This is the fixed collar between a limit switch's box and its turning head. It carries the shaft's bearing and keeps rain out (IP65). Heights are from the cover's top face.

- Cover: a round wall, 44 outside and 3.3 high, carries a 43 x 2.5 O-ring that wants about 22 % squeeze. Inside it are a 16.2 hole and four 2.9 mm thread-forming screws from below, at radius 16.5 and 0, 80, 180 and 280°, in sockets 6.5 wide and 1.2 deep.
- A case below centres on the same 16.2 diameter, down to -8.7.
- Bush 8 x 12 x 12, from -8.7 to 3.3. Above it, an 8 x 1.5 O-ring on the 7.95 shaft, squeezed 12 %. The shaft's 11.5 collar rests at 6.3.
- Hub: skirt 48 outside and 43 inside, its edge at 8.7; ceiling at 13.4. Its lug, 20° wide from radius 15 to 18.8, hangs at 90° at home and must stop at -115° and +205° of turn.

Loads: 19 N sideways at 24.9, and 0.75 N m on the stop. 12,000 a year.

Glass-filled nylon, moulded, gives a stiff seat for the bush and a solid stop. Draft would taper the two fits that matter, so they are bored afterwards in line: 11.9 mm for a 0.1 mm press on the bush, and 10.6 mm for the shaft's O-ring. That ring then has (10.6 - 7.95)/2 = 1.33 mm for its 1.5 mm cord.

A spigot, 16.2 mm across at its root, holds the bush and centres both cover and case. The rebate over the cover's wall leaves 1.95 mm for the 2.5 mm ring, and a 1 mm lead-in lets it slide over.

The stop is a lug 20° wide at 315°. The hub's lug meets one side at +205° and the other at -115°, with 0.75 N m / 17 mm = 44 N. A rim 41.6 mm across rises 2 mm inside the hub's skirt to turn water back, with two drains. The uneven screw pattern keeps the stop from going on in the wrong place.

CAD program (FreeCAD, mm):

```python
"""Neck."""

import math

import FreeCAD as App
import Part
from FreeCAD import Vector

FOOT_H = 1.7
BASE_H = 29.4
COVER_H = 23
NECK_D, NECK_H = 52, 3.7
COLLAR_D, COLLAR_H = 53, 4.5
ROD = 6
LOWER_ROD_Z = 73
DRAFT = 0.6  # degrees, on the deep moulded walls
TURNING_GAP = 0.5  # under the skirt
WALL, THIN_WALL, RIB, ROOT_R = 2.5, 2, 1.5, 0.7
PLAY, SLIDING_PLAY, LEAD_IN = 0.1, 0.15, 0.3  # a side in slots and sockets; a side in guides; chamfer on spigots and seats
PILOT_D = 2.4
BOSS_D = 6.4
BOSS_SINK = 1.2  # a boss or spigot enters the next piece so far and clocks it
NECK_WALL, NECK_ROOF = 3.4, 2.8
NECK_SCREW_R, NECK_SCREW_ANGLES = 16.5, (0, 80, 180, -80)  # uneven, so that the neck and its stop go on one way only
NECK_PILOT_L = 7.5
GASKET_CORD = 2.5
GASKET_SET = 1.95
WEIR_D, WEIR_H, GASKET_LEAD = 44, 3.3, 1  # wall on the cover inside the 43 x 2.5 O-ring; length of the neck's lead-in
STOP_R, HUB_LUG_ANGLE = 15, 90  # inside of the two stop lugs; where the hub's hangs at home
STOP_OVERRUN = 25  # degrees that the head may turn past its last positions
SHED_D, SHED_H, DRAIN_W = 41.6, 2.5, 2  # rim inside the skirt that keeps water from the shaft, and its two drains
SPIGOT_D = 16.2  # carries the bush and centres cover and detent case
BORE, BUSH_D, BUSH_L, BUSH_PRESS = 8, 12, 12, 0.1  # oil-filled bush to ISO 2795; its seat is so much smaller
SEAT_STOCK = 0.15  # a side, for boring the bush's seat and the O-ring's room
RING_ROOM_D, RING_ROOM, RING_LIP = 10.6, 2, 1  # bored room of the shaft's O-ring, which it squeezes by 12 %; lip above it
SHOULDER_D, SHOULDER_T = 11.5, 1.2  # the shaft's collar
HUB_SQUARE_L = 5
HUB_SEAT = 3.8
POSITIONS = (-90, 0, 90, 180)
SPLIT_Z = FOOT_H + BASE_H
NECK_Z = SPLIT_Z + COVER_H
COLLAR_TOP = NECK_H + COLLAR_H
HUB_Z = NECK_Z + COLLAR_TOP + TURNING_GAP
ROD_FLOOR = LOWER_ROD_Z - ROD / 2 - HUB_Z
HEAD_RANGE = [POSITIONS[0] - STOP_OVERRUN, POSITIONS[-1] + STOP_OVERRUN]
STOP_SPAN = (360 - HEAD_RANGE[1] + HEAD_RANGE[0]) / 2
HUB_SINK = HUB_SQUARE_L - HUB_SEAT
SEAT_Z = HUB_Z - HUB_SINK
BUSH_SEAT_D = BUSH_D - BUSH_PRESS
THRUST_Z = SEAT_Z - SHOULDER_T
RING_Z = THRUST_Z - RING_LIP - RING_ROOM / 2
BUSH_Z = RING_Z - RING_ROOM / 2 - BUSH_L

UP, DOWN = Vector(0, 0, 1), Vector(0, 0, -1)
TAPER = math.tan(math.radians(DRAFT))


def polar(radius, degrees, z=0):
    angle = math.radians(degrees)
    return Vector(radius * math.cos(angle), radius * math.sin(angle), z)


def edges_at(shape, z):
    return [e for e in shape.Edges if abs(e.BoundBox.ZMin - z) < 0.01 and abs(e.BoundBox.ZMax - z) < 0.01]


def drafted_disc(radius, amount, centre, direction=UP):
    """A round prism with the mould's draft: it narrows away from its centre."""
    return Part.makeCone(radius, radius - amount * TAPER, amount, centre, direction)


def drafted_rib(reach, depth, z, degrees):
    """A rib that hangs from z and runs from the bore out to its reach."""
    d = depth * TAPER
    rib = Part.makeWedge(
        BORE / 2, 0, -RIB / 2, -RIB / 2 + d, BORE / 2 + d,
        reach, depth, RIB / 2, RIB / 2 - d, reach - d,
    )
    rib.rotate(Vector(0, 0, 0), Vector(1, 0, 0), -90)
    rib.translate(Vector(0, 0, z))
    rib.rotate(Vector(0, 0, 0), UP, degrees)
    return rib


def drafted_sector(inside, outside, middle, span, z, height):
    d = height * TAPER
    base = Vector(0, 0, z)
    ring = drafted_disc(outside, height, base).cut(Part.makeCone(inside, inside + d, height, base))
    corners = [base, polar(2 * outside, middle - span / 2, z), polar(2 * outside, middle + span / 2, z), base]
    # Leaning outwards, the wedge drafts both of the lug's flanks
    lean = polar(d / math.sin(math.radians(span / 2)), middle, height)
    wedge = Part.Face(Part.makePolygon(corners)).extrude(lean)
    return ring.common(wedge)


def moulded_neck():
    ceiling = COLLAR_TOP - NECK_ROOF
    thrust, spigot_end, rebate = THRUST_Z - NECK_Z, BUSH_Z - NECK_Z, WEIR_D / 2 + GASKET_SET
    stop, stop_h = HUB_LUG_ANGLE + HEAD_RANGE[1] + STOP_SPAN, ROD_FLOOR - WALL

    neck = drafted_disc(NECK_D / 2, NECK_H, Vector(0, 0, NECK_H), DOWN)
    neck = neck.fuse(drafted_disc(COLLAR_D / 2, COLLAR_H, Vector(0, 0, NECK_H)))
    shed = Part.makeCylinder(SHED_D / 2, SHED_H, Vector(0, 0, COLLAR_TOP))
    shed = shed.cut(Part.makeCylinder(SHED_D / 2 - RIB, SHED_H, Vector(0, 0, COLLAR_TOP)))
    shed = shed.cut(Part.makeBox(2 * SHED_D, DRAIN_W, SHED_H, Vector(-SHED_D, -DRAIN_W / 2, COLLAR_TOP)))
    neck = neck.fuse(shed).removeSplitter()

    # Cored from below, with a chamfered rebate that slides over the gasket
    core = drafted_disc(NECK_D / 2 - NECK_WALL, ceiling, Vector(0, 0, 0))
    core = core.makeFillet(ROOT_R, edges_at(core, ceiling))
    neck = neck.cut(core)
    neck = neck.cut(drafted_disc(rebate, WEIR_H, Vector(0, 0, 0)))
    neck = neck.cut(Part.makeCone(rebate + GASKET_CORD - GASKET_SET, rebate - PLAY, GASKET_LEAD))
    for reach, depth in ((NECK_D / 2 - NECK_WALL / 2, ceiling - WEIR_H - 2 * SLIDING_PLAY), (NECK_SCREW_R, 2 * RIB)):
        ribs = [drafted_rib(reach, depth, ceiling, degrees) for degrees in NECK_SCREW_ANGLES]
        neck = neck.multiFuse(ribs).removeSplitter()

    # The end stop, which the hub's lug meets from either side, cored from below
    neck = neck.fuse(drafted_sector(STOP_R, SHED_D / 2 - RIB / 2, stop, STOP_SPAN, COLLAR_TOP, stop_h)).removeSplitter()
    stop_core = polar((STOP_R + SHED_D / 2 - RIB / 2) / 2, stop, ceiling)
    neck = neck.cut(drafted_disc(PILOT_D / 2, NECK_ROOF + stop_h - THIN_WALL, stop_core))

    # Screw bosses
    bosses = []
    for degrees in NECK_SCREW_ANGLES:
        boss = drafted_disc(BOSS_D / 2, ceiling + BOSS_SINK, polar(NECK_SCREW_R, degrees, ceiling), DOWN)
        bosses.append(boss.makeChamfer(LEAD_IN, edges_at(boss, -BOSS_SINK)))
    neck = neck.multiFuse(bosses).removeSplitter()
    for degrees in NECK_SCREW_ANGLES:
        neck = neck.cut(drafted_disc(PILOT_D / 2, NECK_PILOT_L, polar(NECK_SCREW_R, degrees, -BOSS_SINK)))

    # Spigot: the bush stops on a shoulder and closes the O-ring's room
    neck = neck.fuse(drafted_disc(SPIGOT_D / 2, ceiling - spigot_end, Vector(0, 0, ceiling), DOWN)).removeSplitter()
    neck = neck.cut(drafted_disc(BUSH_SEAT_D / 2 - SEAT_STOCK, BUSH_L, Vector(0, 0, spigot_end)))
    neck = neck.cut(Part.makeCone(BUSH_D / 2 + LEAD_IN, BUSH_D / 2 - LEAD_IN, 2 * LEAD_IN, Vector(0, 0, spigot_end)))
    neck = neck.cut(drafted_disc(RING_ROOM_D / 2 - SEAT_STOCK, RING_ROOM, Vector(0, 0, spigot_end + BUSH_L)))
    neck = neck.cut(Part.makeCylinder(SHOULDER_D / 2 + 5 * PLAY, COLLAR_TOP - thrust, Vector(0, 0, thrust)))
    neck = neck.cut(Part.makeCylinder(BORE / 2 + 2 * PLAY, COLLAR_TOP - thrust + RING_LIP, Vector(0, 0, thrust - RING_LIP)))
    return neck


neck = moulded_neck()
# The bush's seat and the O-ring's room are bored straight and in line
bush_end = Vector(0, 0, BUSH_Z - NECK_Z)
neck = neck.cut(Part.makeCylinder(BUSH_SEAT_D / 2, BUSH_L, bush_end))
neck = neck.cut(Part.makeCylinder(RING_ROOM_D / 2, BUSH_L + RING_ROOM, bush_end))

result = neck.removeSplitter()
Part.show(result)
```
